- Holds 15 ml of water for a window robot's sprayer. The user sees the level and fills it from above.
- Datum: glass z = 0, fan axis x = y = 0.
- Base plate: top at z 28, x -30.2 to 3.7, back edge y -40.5. A 0.4 mm ridge runs under the tank's rim, and a 1.5 mm high tongue 1.6 mm inside the outline.
- Outer wall of the robot: y -62.7 at x -30, to -61.7 at x 3.5.
- From z 44 up the tank stands in a casing notch, x -30.1 to 3.6, with its back at y -45.4; it is in view above z 50. Behind the notch the casing's roof is at z 63.
- A soft filler flap, 1.2 mm thick, lies flush on top. Its 6.4 mm plug is at (-7, -51.2) and its 3.4 mm tether at (-23, -51.2).
- 200,000 a year.

Tinted polycarbonate shows the water where the tank is in view, survives knocks and welds well. The tank is injection-moulded with 1.5 mm walls and 0.6° of draft, open below for one deep core.

The notch alone is too shallow for 15 ml. Below z 56 the tank therefore bulges back under the casing to y -40.5. That part holds about 30.6 x 18.1 x 26.5 mm = 14.7 ml, and the space above brings it past 15 ml.

The top falls 15° toward the user, and the front then drops at 61°. A recess 1.2 mm deep takes the flap flush and is open at the front, so a finger can lift it. The roof is thicker there, which leaves 1.5 mm under the recess. Holes of 6 and 3 mm grip the plug and tether.

The rim starts at z 28.4, on the base's ridge, which melts in ultrasonic welding.

CAD program (CadQuery, mm):

```python
"""Tank. Its rim stands on the ridge of its base."""

import math
import cadquery as cq

PAD_X = 74                      # each pad's axis from the middle
RIM_R, WAIST_R = 71, 440        # the shell's rim: an arc round each pad, and a hollow arc on each side
DRAFT = 1
WELD_TRAVEL = 0.4
TANK_X0, TANK_X1, TANK_FRONT_R, TANK_BACK_Y, TANK_BELLY_Y = -30, 3.5, 66.8, -45.5, -40.7
TANK_Z, TANK_SHOULDER_Z, TANK_TOP, TANK_WALL = 28, 56, 63.3, 1.5
TANK_BROW_Y, TANK_TOP_TILT, TANK_FRONT_TILT = -56, 15, 61       # the top falls to the brow, and the front from there
FLAP_T = 1.2
FLAP_RIM = 1.2
FILLER, FILLER_R, TETHER, TETHER_R = (-7, -51.2), 3, (-23, -51.2), 1.5


def slope(degrees):
    return math.tan(math.radians(degrees))


def outline(corners, grow=0.0, z=0.0):
    """A wire at height z from convex corners (x, y, radius) that run anticlockwise, with every side moved out by grow."""
    points, turns = [cq.Vector(x, y) for x, y, _ in corners], []
    for k, corner in enumerate(corners):
        a = (points[k] - points[k - 1]).normalized()
        b = (points[(k + 1) % len(points)] - points[k]).normalized()
        half, out = a.getAngle(b) / 2, (a - b).normalized()
        tip, r = points[k] + out * (grow / math.cos(half)), corner[2] and max(corner[2] + grow, 0.3)
        turns.append((tip - a * (r * math.tan(half)), tip - out * (r * (1 / math.cos(half) - 1)), tip + b * (r * math.tan(half))))
    wire = cq.Workplane("XY", origin=(0, 0, z)).moveTo(turns[0][0].x, turns[0][0].y)
    for k, (start, middle, end) in enumerate(turns):
        if k:
            wire = wire.lineTo(start.x, start.y)
        if corners[k][2]:
            wire = wire.threePointArc(middle, end)
    return wire.close().val()


def drafted(corners, z0, z1, grow=0.0, draft=DRAFT):
    """The outline from its root at z0 to z1, narrowing by the draft; a negative draft widens it."""
    root, end = outline(corners, grow, z0), outline(corners, grow - abs(z1 - z0) * slope(draft), z1)
    return cq.Workplane(obj=cq.Solid.makeLoft([root, end], True))


def tank_plan(back_y):
    """The near tank from above; its front follows the waist."""
    reach = RIM_R + WAIST_R
    front = lambda x: math.sqrt((reach - TANK_FRONT_R) ** 2 - x * x) - math.sqrt(reach ** 2 - PAD_X ** 2)
    return [(TANK_X0, front(TANK_X0) + 0.2, 1.2), (TANK_X1, front(TANK_X1) + 0.2, 1.2), (TANK_X1, back_y, 4.5), (TANK_X0, back_y, 4.5)]


def tank_top_z(y):
    return TANK_TOP + (y - TANK_BACK_Y) * slope(TANK_TOP_TILT)


def above_face(tilt, sink=0.0):
    """The space above a plane through the tank's brow, tilted toward the front."""
    normal = (0, -math.sin(math.radians(tilt)), math.cos(math.radians(tilt)))
    plane = cq.Plane((0, TANK_BROW_Y, tank_top_z(TANK_BROW_Y)), (1, 0, 0), normal)
    return cq.Workplane(plane).workplane(offset=-sink).rect(200, 200).extrude(100)


def tank_body(sink=0.0):
    return (
        drafted(tank_plan(TANK_BACK_Y), TANK_Z, TANK_TOP + 1, 0.2 - sink, 0.6)
        .union(drafted(tank_plan(TANK_BELLY_Y), TANK_Z, TANK_SHOULDER_Z - sink, 0.2 - sink, 0.6))
        .cut(above_face(TANK_TOP_TILT, sink and sink + FLAP_T))
        .cut(above_face(TANK_FRONT_TILT, sink))
    )


def flap_plan(front):
    x0, x1, back = TANK_X0 + FLAP_RIM + 0.3, TANK_X1 - FLAP_RIM - 0.3, TANK_BACK_Y - FLAP_RIM
    return [(x0, front, 0), (x1, front, 0), (x1, back, 3.4), (x0, back, 3.4)]


tank = tank_body().cut(tank_body(TANK_WALL))
tank = tank.cut(cq.Workplane("XY").workplane(offset=TANK_Z + WELD_TRAVEL).rect(200, 200).extrude(-TANK_Z))

# the flap's recess, open to the front; filler and tether holes
recess = drafted(flap_plan(-70), TANK_SHOULDER_Z, TANK_TOP + 1, draft=-DRAFT)
tank = tank.cut(recess.intersect(above_face(TANK_TOP_TILT, FLAP_T)))
for at, r in ((FILLER, FILLER_R), (TETHER, TETHER_R)):
    tank = tank.cut(
        cq.Workplane("XY").workplane(offset=TANK_SHOULDER_Z).center(*at).circle(r).extrude(TANK_TOP - TANK_SHOULDER_Z)
    )

result = tank
```
